A round robot vacuum cleaner needs the piece that closes and finishes its top, 100,000 a year. It lies on a deck of radius 140 mm, whose cable hatches reach out to radius 127. From the deck's centre and top face, with the robot driving toward -y, two lands 0.5 mm high at radii 60 to 68 and 128 to 136 carry it, and three 3.2 mm holes through the 2.5 mm deck, at (0, -40) and (±40, 60), locate it. Round the front half lies a bumper that moves 4 mm inward when hit: its flange, level with the deck, starts at radius 144, and its rim rises from radius 150.6 to a height of 3.5 mm. Round the rear half the deck runs on to a fixed rim with the same foot and height. The piece is seen from above all day, gets wiped, and has hands pressing on it.

The plate has to hide the hatches and the 4 mm gap round the deck without touching the moving bumper. A radius of 145 laps the flange by 1 mm. With the bumper pressed in, the rim comes to 146.6 and still leaves about 1.6 mm, while the flange slides underneath with at least 0.5 mm of air.

It is moulded in ABS and painted. At 2.5 mm thick on lands of 0.5 and a tape of 0.2 at most, its face ends at least 0.3 mm below the rim, so the rim meets a scrape first. Under a hand it bends by 0.7 mm at most before the deck supports it, except over the hatches.

Double-sided tape on the two lands holds it, so no screw shows. Three pegs, 3 mm across and 2.4 long, drop into the deck's holes and centre the plate before the tape grips; they end at least 0.6 mm short of the deck's underside. A solid peg is 3 mm thick at the root, twice the 1.5 mm (60% of the wall) that a painted face of 2.5 mm bears without sink marks. So each peg has a 1.4 mm bore from its tip, 2.4 deep, which leaves a wall of 0.8 mm. The edge has 1° of draft and a 0.3 mm bevel, and the gate sits on the rim, off the face that shows.

CAD program (CadQuery, mm):

```python
"""Top plate. z = 0 is its underside, 0.5 above the deck's top face (the lands' height, without the tape)."""

import math
import cadquery as cq


def tan(degrees):
    return math.tan(math.radians(degrees))


DRAFT = 0.6
LEAD = 0.3
PLATE_R = 145
PLATE_T = 2.5
PLATE_PEGS = [(0, -40), (-40, 60), (40, 60)]


def turned(points):
    """Revolves a section of (radius, z) points about Z."""
    return cq.Workplane("XZ").polyline(points).close().revolve(360, (0, 0), (0, 1))


def boss(d, root, tip, draft=DRAFT, lead=0):
    """A round boss, d across at its tip, where it may have a lead-in."""
    back = math.copysign(lead, tip - root)
    end = [(d / 2, tip - back), (d / 2 - lead, tip)] if lead else [(d / 2, tip)]
    return turned([(0, root), (d / 2 + abs(tip - back - root) * tan(draft), root), *end, (0, tip)])


result = boss(2 * PLATE_R, 0, PLATE_T, 1, 0.3)
peg = boss(3, 0, -2.4, lead=LEAD)
core = boss(1.4, -2.4, 0)  # cored from the tip, against sink marks in the painted face
for x, y in PLATE_PEGS:
    result = result.union(peg.translate((x, y, 0))).cut(core.translate((x, y, 0)))
```
